- Supports the lower skin of a drone's centre wing, 1,400 mm long, and ties it to the spars.
- Datum: main spar axis at mid-span; x to the side, y aft.
- Wing section NACA 3414, chord 396 mm at x 0 and 354 mm at x ±700. The axis is 237 mm ahead of the trailing edge and 7.9 mm above the chord line.
- Skin 0.9 mm thick. It must not buckle in down-gusts; allow a lengthwise squeeze of 0.36%.
- Main spar 38.1 mm in diameter; rear spar 15.9 mm, at y 125. A matching upper part meets this one on the plane through both axes.
- Metal ribs 12 mm thick at x ±136 and ±650, from y -85 to 137. Fittings up to 22 × 25 mm rise to them from below at y -70 and 95.
- A 32 × 38 mm plug hangs at x ±650, y 55.
- A 3 mm plywood rib closes each end, its outer face at x ±700. It holds a round connector, 14 mm in diameter, that reaches 22 mm inward from that face at y 34, 1.4 mm below the plane through both spar axes.
- A strip that joins the skins inside the leading edge reaches 10 mm back from it.
- Cables run spanwise behind the main spar.
- Light weight matters; 30 a year.

Solid foam would support the skin but carry weight it doesn't need. What counts is the widest free strip of skin. At 24 mm, a 0.9 mm skin buckles at 3.75 × (0.9 / 24)² = 0.53%, above the 0.36% asked.

So the core is a grid routed from rigid polyurethane foam: spanwise webs 3 mm thick, cells up to 24 mm wide, and 6 mm cross ribs. The cells' corners have a 6.2 mm radius for the cutter.

The flat parting face carries half-round room for the 38.1 mm spar, with 0.3 mm of play for glue. An 8 mm web follows the spar line. Shallower channels take the rear spar, the cables and the end connectors.

At the four metal ribs, their fittings and the plugs, the foam is cut right through. The underside follows the wing section inside the skin. The core ends 193 mm behind the spar; the last 44 mm of the wing lie nearer the neutral plane and are squeezed less than half as much. The wider free skin there is to be load-tested.

The model, in CadQuery:

```python
"""Centre bottom core."""

import math
import cadquery as cq

GLUE, SEAM = 0.2, 0.17  # bond lines: in seats, and between the trimmed edges of two skins
FIT = 0.3  # play of printed and laser-cut pieces, and of what slides over drawn tube
ROOT_CHORD = 396
TAPER = 0.06
TRAILING_Y, TRAILING_Z, INCIDENCE = 236, 402, 2.7
WING_FOIL = (0.14, 0.03, 1.0)  # NACA 3414, and half the trailing edge's thickness
SKIN = 0.9
BOOM_X = 650
THICK_PLY = 6
RIB_T = 3
FRAME_X = 120
SPAR_Z, WING_JOINT = 421, 700
CENTRE_SPAR = (38.1, 1.4)  # 1 1/2 inch seamless drawn tube, and its wall
CENTRE_REAR_SPAR, REAR_SPAR_AT = (15.875, 1.4), (125, -6)  # 5/8 inch round tube
HARDPOINT_T = 12
BOLT_Y = (-70, 95)
REAR_SPAR_SEAT = CENTRE_REAR_SPAR[0] + FIT
LUG = (20, 15, 68)
LUG_X = FRAME_X + THICK_PLY + LUG[0] / 2
PLUG_AT, PLUG_D, PLUG_LENGTH = (34, -3), 14, 22
CORE_WEB, CORE_CELL, CORE_RIB, CORE_CAP, CORE_R = 3, 24, 6, 8, 6.2  # spanwise web, cell, cross rib, web over the spar, cells' corners
CORE_NOSE, CORE_CELLS, CORE_HIGH = 13, 7, 32  # set back from the nose; cells behind the spar
CENTRE_CORE_RIBS = (112, 160, 310, 460, 610)
SADDLE_W = 22
SADDLE_L = 25
BOOM_PLUG = (32, 38, 16)
BOOM_PLUG_Y = 55

# the main spar's place from the trailing edge, along the chord and square to it
TILT = math.radians(INCIDENCE)
SPAR_ON_CHORD = (-TRAILING_Y * math.cos(TILT) - (SPAR_Z - TRAILING_Z) * math.sin(TILT),
                 -TRAILING_Y * math.sin(TILT) + (SPAR_Z - TRAILING_Z) * math.cos(TILT))

CORE_END = RIB_T + GLUE / 2 + CORE_RIB / 2
CORE_RIBS = (0, *CENTRE_CORE_RIBS, WING_JOINT - CORE_END)  # of the right half


def slab(centre, size, depth):
    """A pocket with round corners, as deep on both sides of the parting plane."""
    return cq.Workplane(origin=(*centre, 0)).box(*size, 2 * depth).edges("|Z").fillet(CORE_R)


def chord_at(x):
    return ROOT_CHORD - TAPER * abs(x)


def foil_z(foil, chord, y):
    """Height of a four-digit NACA section's lower face."""
    thick, camber, edge = foil
    u = max(1 + y / chord, 0)
    mean = camber * (1 - ((u - 0.4) / (0.4 if u < 0.4 else 0.6)) ** 2)
    half = 5 * thick * (0.2969 * u ** 0.5 - 0.126 * u - 0.3516 * u ** 2 + 0.2843 * u ** 3 - 0.1036 * u ** 4)
    return chord * mean - (chord * half + edge * u)


def foil_edge(foil, chord, inset):
    """Points on the section's lower face, from the nose back, moved in by inset."""
    points = [(inset - chord, 0)]
    for k in range(1, 21):
        y = chord * (k / 20) ** 2 - chord
        rise = (foil_z(foil, chord, y + 0.01) - foil_z(foil, chord, y - 0.01)) / 0.02
        shift = -inset / math.hypot(1, rise)
        points.append((y + shift * rise * (k < 20), foil_z(foil, chord, y) - shift))
    return points


def cell_y(k):
    """The middle of the k-th cell behind the main spar."""
    return (CORE_CAP + CORE_CELL) / 2 + k * (CORE_CELL + CORE_WEB)


def core_front(x):
    return CORE_NOSE - chord_at(x) - SPAR_ON_CHORD[0]


def core_bays():
    return [(a + CORE_RIB / 2, b - CORE_RIB / 2) for a, b in zip(CORE_RIBS, CORE_RIBS[1:])]


def rear_cells():
    """Centre and size of each."""
    return [(((x0 + x1) / 2, cell_y(k)), (x1 - x0, CORE_CELL)) for x0, x1 in core_bays() for k in range(CORE_CELLS)]


def front_cells():
    """Ahead of the spar they taper with the wing."""
    cells = []
    for xs in core_bays():
        widths = [-CORE_CAP / 2 - core_front(x) for x in xs]
        count = math.ceil(max(widths) / (CORE_CELL + CORE_WEB))
        for k in range(count):
            front, back = ([(x, web - CORE_CAP / 2 - n * w / count) for x, w in zip(xs, widths)] for n, web in ((k + 1, CORE_WEB), (k, 0)))
            cells.append(front + back[::-1])
    return cells


def core_ways():
    """Pockets in the parting face for cables, rear spar and fittings: centre, size, depth."""
    rear, length = math.hypot(*REAR_SPAR_AT), 2 * CORE_RIBS[-1] + 30
    ways = [((0, cell_y(k)), (length, CORE_CELL - 1), 7) for k in (1, 2)]
    ways += [((0, rear), (length, REAR_SPAR_SEAT), 8.2)]
    ways += [((x, 26), (HARDPOINT_T + 2, 236), CORE_HIGH) for x in (LUG_X, BOOM_X)]
    ways += [((x, y), (SADDLE_W + 6, SADDLE_L + 7), CORE_HIGH) for x in (LUG_X, BOOM_X) for y in BOLT_Y]
    ways += [((BOOM_X, BOOM_PLUG_Y), (BOOM_PLUG[0] + 4, BOOM_PLUG[1] + 6), CORE_HIGH),
             ((WING_JOINT, PLUG_AT[0]), (2 * PLUG_LENGTH + 14, PLUG_D + 6), 10)]
    return ways


def core_section(x):
    """The room inside the lower skin, up to the parting plane."""
    points = [(y - SPAR_ON_CHORD[0], z - SPAR_ON_CHORD[1]) for y, z in foil_edge(WING_FOIL, chord_at(x), SKIN + SEAM)]
    return (
        cq.Workplane("YZ", origin=(x, 0, 0))
        .spline(points, parameters=list(range(21)))
        .lineTo(points[-1][0], 0)
        .lineTo(points[0][0], 0)
        .close()
        .val()
    )


def make_core():
    """Rigid foam, bonded to the skin, the spars and its other half. Where it reaches, no strip of skin is free over more than a cell's width."""
    end, wide = CORE_RIBS[-1] + CORE_RIB / 2, cell_y(CORE_CELLS) - CORE_CELL / 2
    inside = cq.Solid.makeLoft([core_section(x) for x in (0, WING_JOINT)], True)
    core = (
        cq.Workplane(origin=(0, 0, -GLUE / 4))
        .polyline([(0, core_front(0)), (end, core_front(end)), (end, wide), (0, wide)])
        .close()
        .extrude(-CORE_HIGH)
        .intersect(cq.Workplane(obj=inside))
    )

    cells = cq.Workplane()
    for points in front_cells():
        cells = cells.polyline(points).close()
    for centre, size in rear_cells():
        cells = cells.moveTo(*centre).rect(*size)
    core = core.cut(cells.extrude(-CORE_HIGH - 1).edges("|Z").fillet(CORE_R))

    groove = cq.Workplane("YZ").circle((CENTRE_SPAR[0] + FIT) / 2).extrude(WING_JOINT + 20, both=True)
    core = core.cut(groove)
    for centre, size, depth in core_ways():
        core = core.cut(slab(centre, size, depth))
    return core.mirror("YZ", union=True)


result = make_core()
```
